In a plankton counter the laser must hit a hair-thin stream. This part carries the laser and moves it ±0.5 mm across the stream (x). Along the stream (z) it is set by hand, ±1 mm.

Datum: the beam's axis; y from the stream, mm.
- Laser: 16 mm round, along y.
- Two steel rods, 5 mm, along x at y 63, z ±14.
- Motor screw M4 × 0.5 along x at y 63, z −26, entering from +x. Its hub ends at x 17.5.
- A 7 mm wide spring round the lower rod pushes toward +x with 3 N.
- A proximity switch at x −14, z −26, its nose at y 68.5, has to see a metal edge pass in mid travel, 0.5 mm away.
- The carrier leaves x −21 to 30, y from 54, z −43 to 20. A 3.5 mm key hole runs along x through its −x wall at y 63, z 0.

No play across the stream, no upkeep for six months. The laser weighs 45 g.

Free-cutting brass runs well on steel, so one block can be its own bushes and its own nut. That saves pressed-in parts and their alignment errors. The rods' bores are drilled and reamed and the screw's thread is drilled and tapped in one set-up, so they are parallel.

The block spans x −14 to 16.5, y 54.5 to 68 and z −32 to 19. Its 30.5 mm length on the rods keeps it from jamming: the screw's 3 N acts 12 mm below the lower rod and loads the bore's ends with only about 1 N. At full travel it stays 0.5 mm off the screw's hub. The bores are 5.04 mm, and the spring takes up the thread's play.

It doesn't take up the bores' own 0.04 mm. Screw and spring both lie at y 63, so neither turns the block firmly to one side about z, and at the stream, 63 mm away, the beam would swing by 0.04 / 30.5 × 63 = 0.08 mm either way. So a bowed strip of spring steel, 0.2 × 5 × 20 mm and 1 mm high when free, is laid along x and glued by its middle to the block's front at x 1, z 14, with its ends toward the carrier. Squeezed into the 0.5 mm gap to the carrier, each free half of 10 mm gives 1 N, so the strip presses the upper bore against its rod with about 2 N.

The bore reaches 15 mm to either side of the strip's middle, so it stays flat on its rod against 2 × 15 = 30 N mm about z. Spring and screw push with 3 N, at most 3.5 and 2 mm off their axes, and turn the block with no more than 3 × (3.5 + 2) = 16.5 N mm. At a friction of 0.2 the strip adds 0.2 × 2 N of drag on the carrier and as much on the rod, 0.8 N in all, and the spring's 3 N still closes the thread. The drag lies at most 9 mm in front of the screw's axis and adds no more than 0.8 × 9 = 7 N mm, which makes 24 N mm, so the bore stays flat.

About y the spring turns the block with 3 × 12 = 36 N mm, against 1.8 × 15 = 27 N mm from the weight of block and laser. The strip's drag, 40 mm above the screw, adds 0.8 × 40 = 32 N mm on a move toward −x, but takes as much away on a move toward +x. The block then settles level, and the beam shifts by 0.04 / 30.5 × 26 = 0.03 mm. So the motor must end each setting with a short move toward −x. That leaves the beam no play across the stream.

The left end, at x = −14, is the edge that the switch sees, 0.5 mm from its nose.

The laser sits in an upright slot, 16.05 mm wide, with 1 mm of room up and down. Two opposed M3 set screws place it, the lower one reached through a hole from below, and a third locks it from the side.

The model, in CadQuery:

```python
"""Laser slide. Brass, so that it is its own bushes and nut"""

import cadquery as cq

CLEARANCE = {2: 2.4, 2.5: 2.9, 3: 3.4, 4: 4.5, 5: 5.5, 6: 6.6}
LEAD_IN = 0.3
SLIP = 0.02
SWITCH_NOSE = 3.5
TRIM_TOP = 72
TRIM_Y = 63
TRIM_SLIDE = (-14, 16.5), (54.5, TRIM_TOP - SWITCH_NOSE - 0.5), (-32, 19)
TRIM_ROD_Z = (-14, 14)
TRIM_ROD_D = 5
TRIM_SCREW_Z = -26
TRIM_THREAD = (4, 0.5)
LASER_BORE = 16.05
LASER_LIFT, HEIGHT_SCREW_Y, HEIGHT_THREAD = 1, 58, 19  # two opposed set screws place the beam along the flow

(left, right), (near, far), (low, high) = TRIM_SLIDE
rod_d = TRIM_ROD_D + 2 * SLIP

# Each plane looks out of the face that is drilled
top = cq.Workplane("XY", origin=(0, 0, high))
bottom = cq.Workplane("YX", origin=(0, 0, low))
left_side = cq.Workplane("ZY", origin=(left, 0, 0))
right_side = cq.Workplane("YZ", origin=(right, 0, 0))

laser_slot = (
    cq.Workplane("XZ", origin=(0, far, 0))
    .slot2D(2 * LASER_LIFT + LASER_BORE, LASER_BORE, 90)
    .extrude(far - near)
)

slide = (
    cq.Workplane("XY")
    .box(right - left, far - near, high - low, centered=False)
    .translate((left, near, low))
    .cut(laser_slot)
    .copyWorkplane(top)
    .pushPoints([(0, HEIGHT_SCREW_Y)])
    .hole(3, high + HEIGHT_THREAD)
    .copyWorkplane(bottom)
    .pushPoints([(HEIGHT_SCREW_Y, 0)])
    .hole(CLEARANCE[3], -low - HEIGHT_THREAD)
    .copyWorkplane(left_side)
    .pushPoints([(z, TRIM_Y) for z in TRIM_ROD_Z])
    .cskHole(rod_d, rod_d + 2 * LEAD_IN, 90)  # a bowed steel strip, glued to the front at x 1, z 14, holds the upper one against its rod
    .copyWorkplane(right_side)
    .pushPoints([(TRIM_Y, TRIM_SCREW_Z)])
    .hole(TRIM_THREAD[0])
    .copyWorkplane(left_side)
    .pushPoints([(0, TRIM_Y)])
    .hole(3, -left)
)

result = slide
```
